In the mouth of a fire nozzle, this part turns 40 L/s of water into a hollow ring-shaped stream. It needs to unscrew from the front for clearing grit.

All positions run forward along the axis from the shoulder of the central stem.
- Stem: shoulder 15.9 mm across; neck of 7.8 mm diameter up to 3 mm; M10 thread from 3 to 19 mm.
- Nozzle mouth: 54 mm bore up to 4 mm, then a straight flare to 62 mm at 10 mm.
- The narrowest ring between mouth and part: 1,000 to 1,040 mm², shrinking steadily toward the exit.
- Room in front: a sleeve of 80 mm bore, ending at 36 mm.
- Water at up to 10 bar pushes it forward, off the stem.
- Gritty water at about 40 m/s.
- 200 a year.

The flow area fixes the cone. It grows from 20 mm diameter at the stem's shoulder to 64 mm at 18 mm forward. The gap to the mouth is 7.7 mm where the flare begins and 5.6 mm at its outer lip. There the ring measures 2π × 29.2 × 5.56 = 1,020 mm², so the water speeds up all the way out.

Ten bar on the whole 54 mm mouth would push with 2.3 kN. That pulls on the M10 thread, which has 16 mm of engagement; in the stem's 7.8 mm neck it makes about 48 MPa.

Aluminium 6061 is strong enough, and hard anodising gives the cone a skin against grit. The part is turned in one holding, so cone and thread share an axis and the gap stays even.

A 4 mm cylindrical rim backs the cone's edge, where a sharp one would chip. In the flat front, two 5 mm holes, 36 mm apart and 4 mm deep, take a pin spanner.

The model, in build123d:

```python
"""Baffle. z runs forward along the axis; the stem's shoulder lies at z = 212."""

from build123d import *

SPANNER_R = 18
BAFFLE = [(0, 212), (20, 212), (64, 230), (64, 234, 1), (0, 234)]


def chamfered(corners):
    """A turned piece's corners as points (radius, z), each chamfer as two."""
    points, out = [Vector(c[0] / 2, c[1]) for c in corners], []
    for k, (corner, point) in enumerate(zip(corners, points)):
        near = (points[k - 1], points[(k + 1) % len(points)])
        out += [point + (other - point).normalized() * corner[2] for other in near] if len(corner) > 2 else [point]
    return [(p.X, p.Y) for p in out]


def half_section(corners):
    with BuildSketch(Plane.XZ) as section:
        Polygon(*chamfered(corners), align=None)
    return section.sketch


with BuildPart() as baffle:
    revolve(half_section(BAFFLE), Axis.Z)
    with Locations((0, 0, BAFFLE[-1][1])):
        Hole(5)
        with PolarLocations(SPANNER_R, 2):
            Hole(2.5, 4)  # for a pin spanner

result = baffle.part
```
